Two posts carry the rising roof of a drilling rig; design one. Heights are from the ground with the roof down, y is forward from the post's centre. The roof beam's underside is at 2,014 mm. The post slides in a socket, 104 x 204 mm inside (the long side along y), from 320 to 1,210 mm, and needs about 7 mm all round for guide pads. Four of these sit on the post, with 18 mm pegs, at 365 mm. A lifting cylinder, 62 mm thick, stands inside and is held by a crosswise M16 bolt at 1,950 mm. The roof rises 650 mm. A 24 mm pin, crosswise through the socket at y = 62 and 1,060 mm, must hold it at six even heights against 100 kN. A 5 kN load may act 1 m ahead of the post. 120 a year.

The cylinder has to fit inside, so the post is a hollow section: 90 x 190 mm, 6 mm wall, S355. That leaves the 7 mm for pads, and 78 mm inside for the 62 mm cylinder. It is sawn to 1,684 mm, which keeps its foot 10 mm above the socket's floor.

Its long side lies fore and aft, since the roof overhangs forward. One post alone would bear 5 kN m with about 40 MPa across a pin hole.

Six 25 mm holes, 130 mm apart, take the pin. They sit 62 mm off centre, so the pin passes the cylinder with 19 mm to spare. At 100 kN each wall is pressed with 100,000/(2 × 6 × 24) = 347 MPa, close to yield: after a heavy rock fall the holes must be inspected.

Each face has an 18 mm hole for a pad's peg, and a 17.5 mm hole near the top passes the bolt.

The part in FreeCAD (millimetres):

```python
"""Canopy post."""

import FreeCAD as App
import Part
from FreeCAD import Vector

CLEAR = {3: 3.4, 5: 5.5, 6: 6.6, 8: 9, 10: 11, 12: 13.5, 16: 17.5, 20: 22}
CANOPY_STROKE = 650
POST = (90, 190, 6)
SOCKET_Z = (320, 1210)
POST_BOLT_Z = 1950
POST_FOOT = SOCKET_Z[0] + 10
POST_PAD_PEG = 18
POST_PAD_Z = POST_FOOT + 35
CANOPY_PIN_HOLE = 25
CANOPY_PIN_AT = (62, 1060)
CANOPY_STEPS = 5
ROOF_Z, ROOF_T, ROOF_BEAM = (2010, 2090), 6, (200, 70, 5)
X, Y = Vector(1, 0, 0), Vector(0, 1, 0)


def rounded_bar(width, height, radius, length, z):
    """Upright bar, centred on the z axis, with rounded corners."""
    bar = Part.makeBox(width, height, length, Vector(-width / 2, -height / 2, z))
    return bar.makeFillet(radius, [e for e in bar.Edges if e.BoundBox.ZLength > length / 2])


def box_section(width, height, wall, length, z):
    outer = rounded_bar(width, height, 2 * wall, length, z)
    return outer.cut(rounded_bar(width - 2 * wall, height - 2 * wall, wall, length, z))


def holes(diameter, points, axis):
    """Holes at points, right through along the axis."""
    return [Part.makeCylinder(diameter / 2, 1000, point - axis * 500, axis) for point in points]


def make_canopy_post():
    post = box_section(*POST, ROOF_Z[1] - ROOF_T - ROOF_BEAM[1] - POST_FOOT, POST_FOOT)
    cuts = holes(CANOPY_PIN_HOLE, [Vector(0, CANOPY_PIN_AT[0], CANOPY_PIN_AT[1] - k * CANOPY_STROKE / CANOPY_STEPS) for k in range(CANOPY_STEPS + 1)], X)
    for axis in (X, Y):
        cuts += holes(POST_PAD_PEG, [Vector(0, 0, POST_PAD_Z)], axis)
    cuts += holes(CLEAR[16], [Vector(0, 0, POST_BOLT_Z)], X)
    for hole in cuts:
        post = post.cut(hole)
    return post


result = make_canopy_post()
Part.show(result)
```
